Between the armature and the end plate of a servo motor's holding brake, a disc must carry two bonded linings, 82 by 58 mm and 0.7 mm thick, and pass 16 N m to a steel hub while floating 0.15 mm along it. Over the linings it measures 3.4 mm. The hub has 30 involute teeth of module 1.5 and 20°, 48 mm over the tips. It starts 0.8 mm from the armature's face, and its first 1.3 mm is bevelled down to a radius of 20.55 mm. The end plate has a 56 mm bore and is 3.8 mm thick. In service the hub is pushed in blind from the end plate's side, when only that plate keeps the disc central. Expect about 120 °C and 20,000 a year.

Cutting thirty inner teeth in every disc would be slow, so the disc is pressed and cured in a shut mould from glass-filled phenolic, which stands the heat. Only its faces are machined, to seat the linings.

The web under the linings is 2 mm. Steps 0.3 mm high on both faces centre them by their bores.

A web alone would give the spline too little length, so a 55 mm collar rises 2.5 mm into the end plate's bore. The teeth then engage over about 3.7 mm at the pitch circle. The load on each is 16/0.0225/30 = 24 N, or some 7 MPa if only a third of them carry.

The collar also keeps the disc within 0.5 mm of centre when the hub is out. The hub's nose is 0.67 mm smaller in radius than the disc's teeth, so it still enters, and a matching 1.3 mm bevel on the collar helps the teeth to find their gaps. Play of 0.2 mm lets the disc float.

The part in build123d (millimetres):

```python
"""Friction disc, drawn finished; a stock above 0 would leave that much on both lining seats for machining. Carries a lining on each face, centred on a low step. The collar centres it in the end plate.

z = 0 is the armature's face, against which the lower lining lies, and z runs toward the end plate.
"""

from math import acos, cos, degrees, radians, sin, tan
from build123d import *

DISC_D, DISC_WEB, DISC_COLLAR_D, DISC_COLLAR_H, LINING_BORE, LINING_T, LINING_PILOT_H = 82, 2, 55, 2.5, 58, 0.7, 0.3
MODULE = 1.5
TEETH = 30
PRESSURE_ANGLE = 20
SPLINE_LEAD_IN = 1.3
DISC_T = DISC_WEB + 2 * LINING_T


def polar(r, angle):
    return r * cos(radians(angle)), r * sin(radians(angle))


def outline(points, plane=Plane.XY):
    """A closed outline; a third number rounds that corner."""
    with BuildSketch(plane) as sketch:
        with BuildLine():
            Polyline(*[p[:2] for p in points], close=True)
        make_face()
        for x, y, r in (p for p in points if len(p) == 3):
            fillet(sketch.vertices().sort_by_distance((x, y, 0))[0], r)
    return sketch.sketch


def section(points):
    """A half section (r, z), to be revolved about z."""
    return outline(points, Plane.XZ)


def spline_outline(below, above, play=0):
    """Involute teeth from so many modules below the pitch circle to so many above it."""
    pitch_r = MODULE * TEETH / 2
    base_r, root_r, tip_r = pitch_r * cos(radians(PRESSURE_ANGLE)), pitch_r - below * MODULE, pitch_r + above * MODULE

    def half_tooth(r):
        roll = acos(min(base_r / r, 1))
        return 90 / TEETH + degrees(play / 2 / pitch_r + tan(radians(PRESSURE_ANGLE)) - radians(PRESSURE_ANGLE) - tan(roll) + roll)

    with BuildSketch() as sketch:
        with BuildLine():
            for k in range(TEETH):
                middle, flank = 360 / TEETH * k, (root_r, pitch_r, tip_r)
                up, down = ([polar(r, middle + side * half_tooth(r)) for r in flank] for side in (-1, 1))
                ThreePointArc(*up)
                Line(up[-1], down[-1])
                ThreePointArc(*down[::-1])
                Line(down[0], polar(root_r, middle + 360 / TEETH - half_tooth(root_r)))
        make_face()
    return sketch.sketch


HUB_TIP_R = MODULE * (TEETH + 2) / 2
HUB_NOSE_R = MODULE * (TEETH - 2.6) / 2
LINING_PILOT_R = LINING_BORE / 2 - 0.1
stock = 0

collar_r, top, low, high = DISC_COLLAR_D / 2, DISC_T + DISC_COLLAR_H, LINING_T, DISC_T - LINING_T
pilot_r = LINING_PILOT_R + stock
with BuildPart() as disc:
    revolve(section([(0, low - LINING_PILOT_H), (pilot_r, low - LINING_PILOT_H), (pilot_r, low - stock), (DISC_D / 2, low - stock), (DISC_D / 2, high + stock), (pilot_r, high + stock),
                     (pilot_r, high + LINING_PILOT_H), (collar_r, high + LINING_PILOT_H), (collar_r - 0.1, top), (HUB_TIP_R + 0.5, top), (HUB_NOSE_R, top - SPLINE_LEAD_IN), (0, top - SPLINE_LEAD_IN)]), Axis.Z)
    extrude(spline_outline(0.85, 1.15, 0.2), top, mode=Mode.SUBTRACT)

result = disc.part
```
